First reduction of a small robot's drive: it takes the motion of a lengthwise motor round a right angle and passes it on. Distances run along its shaft, outward from the robot's middle, in mm.

- Shaft: fixed, 3.5 steel; the gear turns on it.
- Seat behind it: 6.2 across, at 4.05. Next gear on the same shaft: from 11.8.
- Motor axis: crosses the shaft's axis at right angles at 8.1. Its pinion has 8 teeth, module 0.5, 20°, shift +0.4, tip radius 2.65, and lies 5.2 to 11.2 from the shaft's axis. Reduction wanted: 4.75.
- Output: a 42-tooth wheel, module 0.5, shift −0.4, tip radius 10.85, 13.5 away, from 6.8 to 8.8. Reduction wanted: 3.5.
- A fixed boss of 2.85 radius stands on that wheel's axis, up to 6.4.
- Motor: 3.5 mN m stalled, 12,300 rpm.
- 6,000 a year, greased once.

The two reductions fix the teeth: 8 × 4.75 = 38 on the crown and 42 / 3.5 = 12 on the pinion. Both are moulded as one piece in acetal, which runs on the greased shaft without a bush, in a 3.55 mm bore.

The crown's teeth stand on a disc 1.2 mm thick and 10.35 mm in radius, about the largest that clears the fixed boss, by 0.3 mm. They are only 1 mm long, from 9.3 to 10.3 mm radius. That is enough for 3.5 / 2 = 1.75 N at the motor pinion. Their flanks change along that length, following the rack that rolls with the pinion at each radius.

Tooth thrust pushes the gear back onto its seat, so the seat sets the depth of mesh. The tooth tips end at 6.4 mm, 0.4 mm short of the 42-tooth wheel.

The 12-tooth pinion spans that wheel's full width. Beyond it, a plain 5.1 mm nose ends 0.1 mm from the next gear and gives it a smooth face to rub on.

The model, in CadQuery:

```python
"""Crown gear: z = 0 is its back face, drawn 4.1 mm from the robot's middle, 0.05 mm off its seat; +z points outward."""

import cadquery as cq
from math import acos, cos, pi, radians, sin, tan

LEAD_IN = 0.3
MODULE, PRESSURE, BACKLASH = 0.5, radians(20), 0.08
MOTOR_TEETH = 8
CROWN_TEETH = 38
PINION_TEETH = 12
SHIFT = 0.4  # outward on the pinions, inward on the wheels
PINION_TIP_R = 3.7
PINION_ROOT_H = 0.22
FIRST_STAGE = CROWN_TEETH / MOTOR_TEETH
GEAR_BORE = 3.55
CROWN_Z, CROWN_L, CROWN_R, CROWN_DISC_R, CROWN_NOSE_D, CROWN_NOSE_L = 4.1, 7.6, (9.3, 10.3), 10.35, 5.1, 0.8
MOTOR_Y = 8.1


def polar(r, angle):
    return r * cos(angle), r * sin(angle)


def involute(angle):
    return tan(angle) - angle


def half_tooth(teeth, shift, r):
    """Half the angle that a tooth spans at radius r."""
    pitch_r = MODULE * teeth / 2
    at_pitch = (MODULE * (pi / 2 + 2 * shift * tan(PRESSURE)) - BACKLASH / 2) / (2 * pitch_r)
    return at_pitch + involute(PRESSURE) - involute(acos(min(1, pitch_r * cos(PRESSURE) / r)))


def gear(teeth, shift, z, tip_r, root_h, phase=0):
    """The outline of an involute gear with round roots and a tooth on +x, or phase pitches from it."""
    step, root_r = 2 * pi / teeth, MODULE * (teeth / 2 + shift - 1.25)
    radii = (root_r + root_h, (root_r + root_h + tip_r) / 2, tip_r)
    halves = [half_tooth(teeth, shift, r) for r in radii]
    wire = cq.Workplane("XY", origin=(0, 0, z)).moveTo(*polar(radii[0], phase * step - halves[0]))
    for k in range(teeth):
        mid = (k + phase) * step
        rise, fall, after = ([polar(r, m + way * h) for r, h in zip(radii, halves)] for m, way in ((mid, -1), (mid, 1), (mid + step, -1)))
        wire = (
            wire.threePointArc(rise[1], rise[2])
            .lineTo(*fall[2])
            .threePointArc(fall[1], fall[0])
            .threePointArc(polar(root_r, mid + step / 2), after[0])
        )
    return wire.close()


CROWN_PITCH_R = MODULE * CROWN_TEETH / 2
CROWN_ROOT = MOTOR_Y - CROWN_Z - MODULE * (MOTOR_TEETH / 2 + SHIFT + 1.25)
CROWN_TIP = CROWN_ROOT + 2.25 * MODULE


def crown_section(r):
    """A crown tooth at radius r: the rack that rolls with the motor's pinion there."""
    rolling = r / FIRST_STAGE
    flank, level = tan(acos(CROWN_PITCH_R * cos(PRESSURE) / r)), MOTOR_Y - CROWN_Z - rolling
    half = pi * r / CROWN_TEETH - rolling * half_tooth(MOTOR_TEETH, SHIFT, rolling) - BACKLASH * 0.6
    foot, top = (half + flank * (level - z) for z in (CROWN_ROOT, CROWN_TIP))
    return [(-foot, CROWN_ROOT), (foot, CROWN_ROOT), (top, CROWN_TIP), (-top, CROWN_TIP)]


tooth = (
    cq.Workplane("YZ", origin=(CROWN_R[0], 0, 0))
    .polyline(crown_section(CROWN_R[0]))
    .close()
    .workplane(offset=CROWN_R[1] - CROWN_R[0])
    .polyline(crown_section(CROWN_R[1]))
    .close()
    .loft(ruled=True)
)
teeth = (
    cq.Workplane("XY")
    .polarArray(0, 0, 360, CROWN_TEETH)
    .eachpoint(lambda loc: tooth.val().moved(loc))
)
pinion = gear(PINION_TEETH, SHIFT, CROWN_ROOT, PINION_TIP_R, PINION_ROOT_H, 0.5).extrude(CROWN_L - CROWN_NOSE_L - CROWN_ROOT)
# thrust face for the next gear on the shaft
nose = cq.Workplane("XY", origin=(0, 0, CROWN_L - CROWN_NOSE_L)).circle(CROWN_NOSE_D / 2).extrude(CROWN_NOSE_L)

crown = (
    cq.Workplane("XY")
    .circle(CROWN_DISC_R)
    .extrude(CROWN_ROOT)
    .union(teeth)
    .union(pinion)
    .union(nose)
    .faces("<Z")
    .workplane(origin=(0, 0, 0))
    .hole(GEAR_BORE)
    .faces("<Z")
    .edges(cq.selectors.RadiusNthSelector(0))
    .chamfer(LEAD_IN)
)

result = crown
```
